A pool cleaner has to empty itself when it is lifted out, yet draw no water through its drains while it runs. This part closes one drain from outside.
- The drain is a pair of upright windows, each 7.7 × 21 mm at the outer face and 9.5 mm apart between centres, in a wall 3.5 mm thick that is 1.5° off vertical. The datum is the middle of the pair.
- Two Ø3 holes sit 16 mm above the datum, 5 mm either side.
- On the inner face a glued screen reaches 13.5 mm above the datum and must not be disturbed.
- A wheel turns outside, at least 5 mm from the wall.
- Opened by some 30 mm of water; held shut by the pump's suction.
- Sand, chlorine. 200,000 a year.

With only 30 mm of water to open it, the flap has to be thin and soft: 1.2 mm of pressed silicone, hung from its top edge so that the water pushes the foot outward. Suction from inside pulls it flat on the wall.

It is 21 mm wide and 32.5 mm long. That laps the windows by about 1.9 mm at the sides and 2.4 mm at the foot, enough to seal while leaving the wheel its room.

Two tails with 3 mm necks pass the wall and end in 4.2 mm barbs. Each is pulled through by a thin lead, so the job needs no screw or glue. The barbs' lower edges lie 13.9 mm above the middle of the drain, 0.4 mm clear of the screen.

The model, in build123d:

```python
"""Drain flap."""

from build123d import *

WALL = 3.5
TAIL_D, TAIL_BARB_D, TAIL_BARB_L = 3, 4.2, 3  # pull-through tails of the silicone flaps
TAIL_LEAD_D, TAIL_LEAD_L = 2, 12  # the thin end that goes through first and is pulled
DRAIN_H = 21
DRAIN_TAILS, DRAIN_TAIL_UP = (-5, 5), 16
DRAIN_FLAP_W, DRAIN_FLAP_T, DRAIN_LAP = 21, 1.2, 2.5


def turned(*points):
    """A body of revolution about Z through (radius, z)."""
    with BuildPart() as body:
        with BuildSketch(Plane.XZ):
            Polygon(*points, align=None)
        revolve(axis=Axis.Z)
    return body.part


def tail(grip):
    """A barbed tail under z = 0, pulled by its lead through a wall of that thickness."""
    neck, lead = -grip - TAIL_BARB_L, TAIL_LEAD_D / 2
    return turned((0, 0), (TAIL_D / 2, 0), (TAIL_D / 2, -grip), (TAIL_BARB_D / 2, -grip), (TAIL_BARB_D / 2, -grip - 0.5), (lead, neck), (lead - 0.15, neck - TAIL_LEAD_L), (0, neck - TAIL_LEAD_L))


low, high = -DRAIN_H / 2 - DRAIN_LAP, DRAIN_TAIL_UP + DRAIN_LAP + 1
with BuildPart() as flap:
    with BuildSketch():
        with Locations((0, (low + high) / 2)):
            RectangleRounded(DRAIN_FLAP_W, high - low, 3)
    extrude(amount=DRAIN_FLAP_T)
    with Locations(*[(x, DRAIN_TAIL_UP) for x in DRAIN_TAILS]):
        add(tail(WALL))

result = flap.part
```
